- First link of a prosthetic finger, between knuckle and outer link. Needed: 1,000 a year.
- Datum: the knuckle axis. x runs along the link, y toward the grip side.
- Knuckle: two cheeks, 9.6 mm over the outside, with a 6.6 mm slot between them. Pin 3 mm.
- Outer link: hub 8 mm wide, on a 2.5 mm pin at x = 29.
- A 2.5 mm thick coupling rod runs lengthwise through the middle.
- Drive: a 2.5 mm pin in the knuckle's slot, 7 mm from the axis at -144 degrees, pushes the finger closed. After a knock on its back, the finger must fold 25 degrees further while that pin stays put.
- A spring from the drive pin pulls forward with 8.5 N, and needs an anchor.
- Load: 560 N at the drive pin, from 32 N on the fingertip.
- Neighbouring fingers stand 18 mm apart.
- Sweat, splashes, knocks.

Two forks, a lengthwise channel and a crank in one small piece would take many milling set-ups. A thousand a year pay for a wax die, so the link is investment-cast in A356 and hardened to T6. The die parts in the middle plane, and one slide forms forks and channel.

The rear ears straddle the knuckle's cheeks with 0.25 mm on each side, and the front fork clears the outer link's hub by the same. The channel is 3 mm wide for the 2.5 mm rod.

The crank runs inside the knuckle's slot as two cheeks of 1.6 mm. The drive pin sits in an arc slot, 2.56 mm wide and 25 degrees long, which lets the finger fold. At 560 N the pin bears with 560 / (2 x 1.6 x 2.5) = 70 MPa. The cheeks see more, 150 MPa, when 32 N press on the back of a folded finger. As cast, A356 yields at about 100 MPa and would bend; in T6 it yields at about 165 to 200 MPa and holds, so the heat treatment can't be left out.

Casting can't hold these fits, so the pivots are reamed and the slot is milled. A blind cross hole at x = 17 takes the spring's 1.5 mm anchor pin. Paint covers the outside.

The part in CadQuery (millimetres):

```python
"""Proximal link."""

import math
import cadquery as cq

PROXIMAL_LENGTH = 29
OPEN_ANGLE = 18
CRANK_RADIUS, CRANK_ANGLE, FOLD_ANGLE = 7, -126, 25  # drive pin, and the slot that lets a blow fold the finger
CRANK_RIM, CRANK_HALF, CRANK_EDGE, FOLD_SLOT = 10.2, 3.1, 0.5, 2.56
CRANK_TAIL = (3, 14)  # radius of the cheek's end, and its degrees past the slot
MAIN_PIN, SMALL_PIN, SPRING_PIN, PIN_PLAY = 3, 2.5, 1.5, 0.05
DOWELS = {"Spring pin": (SPRING_PIN, 6)}
KNUCKLE_HALF = 6.2
CHANNEL_HALF, CHANNEL_ROOF, REAR_FORK, FRONT_FORK = 1.5, -9.8, 5.05, 4.25
PROXIMAL_REAR, PROXIMAL_FRONT, PROXIMAL_BELLY = 4.4, 22, -1.8
PROXIMAL_ARCHES = [(-5, 6.8, -12.2), (5, 6.8, -11.8), (20, 6.2, -10.2), (33, 6.2, -9.4)]  # x, half width, back
SCOOP_AT, SCOOP_SIZE = (11.4, -8.5, 7.4), (8.4, 4.4)
SPRING_ANCHOR = (17, -7.2)  # in the proximal link


def polar(radius, angle, about=(0, 0)):
    return about[0] + radius * math.cos(math.radians(angle)), about[1] + radius * math.sin(math.radians(angle))


def turned(point, angle):
    return polar(math.hypot(*point), math.degrees(math.atan2(point[1], point[0])) + angle)


def heading(a, b):
    return math.degrees(math.atan2(b[1] - a[1], b[0] - a[0]))


def outlined(circles, start, end):
    """A prism with the outline round circles (x, y, r), anticlockwise; r = 0 is a corner and r < 0 a hollow."""
    spans = []
    for (x0, y0, r0), (x1, y1, r1) in zip(circles, circles[1:] + circles[:1]):
        out = heading((x0, y0), (x1, y1)) - math.degrees(math.acos((r0 - r1) / math.hypot(x1 - x0, y1 - y0)))
        spans.append((polar(r0, out, (x0, y0)), polar(r1, out, (x1, y1)), out))
    outline = cq.Workplane("XY", origin=(0, 0, start)).moveTo(*spans[-1][1])
    for (x, y, r), before, span in zip(circles, spans[-1:] + spans, spans):
        if r:
            sweep_angle = (span[2] - before[2]) % 360 - (360 if r < 0 else 0)
            outline = outline.threePointArc(polar(r, before[2] + sweep_angle / 2, (x, y)), span[0])
        outline = outline.lineTo(*span[1])
    return outline.close().extrude(end - start)


def cornered(corners, half):
    """A prism on a polygon of (x, y), half its width to each side."""
    return cq.Workplane("XY", origin=(0, 0, -half)).polyline(corners).close().extrude(2 * half)


def proximal_side():
    rear = [(*turned((PROXIMAL_REAR, y), -OPEN_ANGLE), 0) for y in (-7.5, -14)]
    circles = [(0, 0, 3.9), *rear, (PROXIMAL_FRONT, -14, 0), (PROXIMAL_FRONT + 1, -6.4, -1), (PROXIMAL_LENGTH, 0, 3), (14, 14.8, -16)]
    return outlined(circles, -8, 8)


def crank_side():
    """The cheek that the drive pin pushes on, in the knuckle's slot."""
    radius, past = CRANK_TAIL
    tail = polar(CRANK_RIM - radius + 0.02, CRANK_ANGLE - OPEN_ANGLE - FOLD_ANGLE - past)
    return outlined([(*tail, radius), (0, 0, CRANK_RIM), (7, -8, 0), (7, -2.5, 0), (0, 0, 3.2)], CHANNEL_HALF, CRANK_HALF)


def crank():
    """The rated 32 N on the back of a folded finger puts 520 N on the slot's far end, and 150 MPa in the cheeks."""
    cheek = crank_side()
    rim = (
        cq.Workplane("XY", origin=(0, 0, -CRANK_HALF))
        .circle(CRANK_RIM + 0.05)
        .extrude(2 * CRANK_HALF)
        .faces("|Z")
        .edges()
        .chamfer(CRANK_EDGE)
    )
    return cheek.union(cheek.mirror("XY")).intersect(rim)


def fold_slot():
    start = CRANK_ANGLE - OPEN_ANGLE - FOLD_ANGLE
    end, middle = start + FOLD_ANGLE, start + FOLD_ANGLE / 2
    inner, outer = CRANK_RADIUS - FOLD_SLOT / 2, CRANK_RADIUS + FOLD_SLOT / 2
    return (
        cq.Workplane("XY", origin=(0, 0, -8))
        .moveTo(*polar(outer, start))
        .threePointArc(polar(outer, middle), polar(outer, end))
        .threePointArc(polar(FOLD_SLOT / 2, end + 90, polar(CRANK_RADIUS, end)), polar(inner, end))
        .threePointArc(polar(inner, middle), polar(inner, start))
        .threePointArc(polar(FOLD_SLOT / 2, start - 90, polar(CRANK_RADIUS, start)), polar(outer, start))
        .close()
        .extrude(16)
    )


def scoop():
    """An oval hollow that lies along x."""
    half_length, radius = SCOOP_SIZE
    return (
        cq.Workplane("XZ", origin=SCOOP_AT)
        .ellipseArc(half_length, radius, 0, 180, startAtCurrent=False)
        .close()
        .revolve(360, (0, 0, 0), (1, 0, 0))
    )


def proximal_casting():
    shoulder = -4.5
    arches = []
    for x, half, top in PROXIMAL_ARCHES:
        crown = top + (top - shoulder) / 3
        arch = (
            cq.Workplane("YZ", origin=(x, 0, 0))
            .moveTo(shoulder, half)
            .lineTo(6, half)
            .lineTo(6, -half)
            .lineTo(shoulder, -half)
            .bezier([(shoulder, -half), (crown, -half), (crown, half), (shoulder, half)])
            .close()
        )
        arches.append(arch.val())
    body = cq.Workplane(obj=cq.Solid.makeLoft(arches, True)).intersect(proximal_side())

    wall = [turned((PROXIMAL_REAR, y), -OPEN_ANGLE) for y in (-14, -0.46)]
    rear_fork = cornered([(-8, -14), wall[0], (wall[1][0], PROXIMAL_BELLY), (10, PROXIMAL_BELLY), (10, 7), (-8, 7)], REAR_FORK)
    front_fork = (
        cornered([(9, PROXIMAL_BELLY), (18.8, PROXIMAL_BELLY), (18.8, -7.4), (34, -7.4), (34, 7), (9, 7)], FRONT_FORK)
        .edges(cq.selectors.NearestToPointSelector((18.8, PROXIMAL_BELLY, 0)))
        .fillet(0.8)
        .edges(cq.selectors.NearestToPointSelector((18.8, -7.4, 0)))
        .fillet(2)
    )
    body = body.cut(rear_fork).cut(front_fork).union(crank())

    roof = [(-12, -11), (1, -11), (1, CHANNEL_ROOF), (7, CHANNEL_ROOF), (PROXIMAL_FRONT + 1, -8.2), (PROXIMAL_FRONT + 1, 7), (-12, 7)]
    hollow = scoop()
    return body.cut(cornered(roof, CHANNEL_HALF)).cut(hollow).cut(hollow.mirror("XY"))


def spring_bore():
    """A blind hole that ends in the drill's cone."""
    diameter = SPRING_PIN + PIN_PLAY
    depth = KNUCKLE_HALF + DOWELS["Spring pin"][1] / 2
    return (
        cq.Workplane("XZ", origin=(*SPRING_ANCHOR, -KNUCKLE_HALF))
        .polyline([(0, 0), (diameter / 2, 0), (diameter / 2, depth), (0, depth + 0.3 * diameter)])
        .close()
        .revolve(360, (0, 0, 0), (0, 1, 0))
    )


main_pin = cq.Workplane("XY", origin=(0, 0, -8)).circle(MAIN_PIN / 2).extrude(16)
tip_pin = cq.Workplane("XY", origin=(PROXIMAL_LENGTH, 0, -8)).circle(SMALL_PIN / 2).extrude(16)

result = proximal_casting().cut(main_pin).cut(tip_pin).cut(fold_slot()).cut(spring_bore())
```
